Design the shelf that carries a controller's power stage, up to 4 kg or 40 N, above two signal boards, shields them from it and closes the heat sink's downward fins into air ducts. Measured from the back of the front panel (x), the centreline (y) and the chassis underside (z), its seat is at z = 31.2 mm, the fins cover x = 50 to 312 and y = ±85, and M4 threads are needed at (86, ±91), (276, ±91), (351, -89), (351, -19) and (342, 25). It slides in from the front, past boards that reach y = ±99 and z = 9.6, between walls at y = ±102.3 that meet the floor (z = 1.2) in a 1.2 mm inside radius, as far as wall stops at x = 372.3; M3 screws then enter through both walls at x = 70, 211 and 352, z = 23, in 1,000 units a year, with board plugs left reachable ahead of x = 50 and the shelf bonded to earth.

One bent channel can be shelf, shield and duct floor together. I punch it from 1.2 mm DC01 steel on a turret and fold it on a press brake, so it needs no dedicated die. Nickel plating lets the screwed joints carry the earth bond.

It runs from x = 50 to 372, which leaves the front plugs free and 0.3 mm at the stops. It is 204 mm wide, which leaves a gap of 0.3 mm at each wall. The flanges pass outside the boards and end 0.6 mm above the floor; resting on it, their corners would foul the bend radius. Even at that height they meet the radius once the deck shifts 0.14 mm sideways, so the screws on both sides are started before any is tightened.

All threads are formed collars, because no hand can hold nuts for the wall screws once the deck is in. They give M4 screws 2.5 mm of thread and M3 screws 2.3 mm, against 1.2 mm in plain sheet. The collars point down and inward, so the top stays flat for the sink and the sides slide freely. No hole opens into the fin ducts. The six wall screws share the 40 N and the deck's own 8 N, or about 8 N each.

The part in FreeCAD (millimetres):

```python
"""Deck."""

import FreeCAD as App
import Part
from FreeCAD import Vector

W = 210
T, R = 1.2, 1.2  # sheet, inside bend radius
WALL_Y = W / 2 - T - 0.3  # outside of the chassis walls
COLLAR_H = {3: 1.1, 4: 1.3}
DECK_X, DECK_Z, DECK_FLANGE, DECK_PLAY = (50, 372), 31.2, 29.4, 0.3
DECK_Y = WALL_Y - T - DECK_PLAY
DECK_SCREWS = [(x, 23) for x in (70, 211, 352)]
FILTER = (351, -54)
FILTER_HOLES = [(0, -35), (0, 35)]
MOTOR_POST = (342, 25)
SINK_X = (-106, 156)
SINK_FOOT = (12, 3)
FINS, FIN_PITCH, FIN_T = 29, 6, 2
SINK, SINK_W = (DECK_X[0] - SINK_X[0], 0), (FINS - 1) * FIN_PITCH + FIN_T
SINK_HOLES = [(x, side * (SINK_W + SINK_FOOT[0]) / 2) for x in (-70, 120) for side in (-1, 1)]


def shifted(centre, points):
    return [(centre[0] + x, centre[1] + y) for x, y in points]


DECK_COLLARS = shifted(FILTER, FILTER_HOLES) + shifted(SINK, SINK_HOLES) + [MOTOR_POST]


def rounded_block(side, low, top, radius):
    """Block over the deck's length, out to side each way, with its two long top edges rounded."""
    block = Part.makeBox(DECK_X[1] - DECK_X[0], 2 * side, top - low, Vector(DECK_X[0], -side, low))
    edges = [
        e for e in block.Edges
        if abs(e.CenterOfMass.z - top) < 0.01 and abs(abs(e.CenterOfMass.y) - side) < 0.01
    ]
    return block.makeFillet(radius, edges)


def collars(sheet, d, places):
    """Tapped collars that rise from each place on the sheet, along its direction."""
    rims = [Part.makeCylinder((d + T) / 2, COLLAR_H[d], point, direction) for point, direction in places]
    holes = [Part.makeCylinder(d / 2, 3 * T, point - direction * (1.5 * T), direction) for point, direction in places]
    return sheet.multiFuse(rims).removeSplitter().cut(holes)


def wall_places(y, spots):
    """Each (x, height) on the walls, facing in."""
    return [(Vector(x, side * y, z), Vector(0, -side, 0)) for side in (-1, 1) for x, z in spots]


low = DECK_Z - DECK_FLANGE
deck = rounded_block(DECK_Y, low, DECK_Z, R + T).cut(rounded_block(DECK_Y - T, low, DECK_Z - T, R))
deck = collars(deck, 4, [(Vector(x, y, DECK_Z - T), Vector(0, 0, -1)) for x, y in DECK_COLLARS])
deck = collars(deck, 3, wall_places(DECK_Y - T, DECK_SCREWS))

result = deck
Part.show(result)
```
